Design the fixed axle at the raised end of a tracked stair climber. It carries one track wheel on each side and moves to tension both tracks.

From the machine's middle: frame walls stand at 87 to 90 mm, with slots 18.3 mm wide and 10 mm of travel. Each wheel runs on two 6202 bearings, 15 mm bore, between 94.5 and 153.5 mm. A 4.5 mm spacer sits between frame wall and bearing and must bear on the wall. The outer walls' inner faces are at 155 mm, and each is held to the axle's end by an M8 screw. At 72 mm on each side an M6 tension screw crosses the axle; its tip pushes on a fixed lug, so the axle has to ride along the screw.

Each track pulls with up to 0.8 kN in both its runs, 1.6 kN per wheel. Yearly need: 300.

Two diameters settle this axle: the slots guide 18 mm, and the bearings want 15. I turn it from 18 mm C45 bar, 310 mm long, so that its ends meet the outer walls.

The 15 mm journals begin at 89.5 mm from the middle, half a millimetre inside the frame wall's outer face. The spacer therefore bears on the wall and not on the axle's shoulder, and the full 18 mm still sits in the slot.

If a wheel's 1.6 kN acted at one point midway between its bearings, 52 mm from the tension screw on an 83 mm span, the moment would be 31 N m. Over 331 mm³ that is 94 MPa, low for C45.

Each end has an M8 thread 20 mm deep. Two M6 threads cross the thick middle part at ±72 mm, so the tension screws drive the axle along themselves. The journals are turned 0.02 mm under size, so the bearings slide on.

CAD program (CadQuery, mm):

```python
"""Nose axle."""

import cadquery as cq

PITCHES = {3: 0.5, 4: 0.7, 5: 0.8, 6: 1, 8: 1.25, 10: 1.5}  # ISO metric coarse
TAP_DRILL = {3: 2.5, 4: 3.3, 5: 4.2, 6: 5, 8: 6.8, 10: 8.5}
LEAD_IN = 0.5
PLATE_T, INNER_Y, SIDE_Y = 3, 87, 155  # inner faces of the inner plates and of the side plates
INNER_OUT = INNER_Y + PLATE_T
TENSION_Y = 72
AXLE_D = 15
END_THREAD = 20
AXLE_BAR, AXLE_SHOULDER = 18, INNER_OUT - 0.5
SEAT_PLAY = 0.02


def tapped(d, depth):
    """A blind tapped hole from z = 0 down, with the drilled run-out under it."""
    return (
        cq.Workplane("XY")
        .circle(d / 2)
        .extrude(-depth)
        .union(cq.Workplane("XY").circle(TAP_DRILL[d] / 2).extrude(-(depth + 3 * PITCHES[d])))
    )


def rod(d, length):
    """A round bar along z, centred, with a lead-in at both ends."""
    return (
        cq.Workplane("XY")
        .circle(d / 2)
        .extrude(length / 2, both=True)
        .faces("<Z or >Z")
        .edges()
        .chamfer(LEAD_IN)
    )


def axle(d, length, thread=8):
    """A fixed axle along z, tapped at both ends."""
    hole = tapped(thread, END_THREAD).translate((0, 0, length / 2))
    return rod(d, length).cut(hole).cut(hole.mirror("XY"))


def make_heel_axle():
    return axle(AXLE_D - SEAT_PLAY, 2 * SIDE_Y).union(rod(AXLE_BAR, 2 * AXLE_SHOULDER))


def make_nose_axle():
    holes = (
        cq.Workplane("YZ")
        .pushPoints([(0, -TENSION_Y), (0, TENSION_Y)])
        .circle(6 / 2)
        .extrude(AXLE_BAR, both=True)
    )
    return make_heel_axle().cut(holes)


result = make_nose_axle()
```
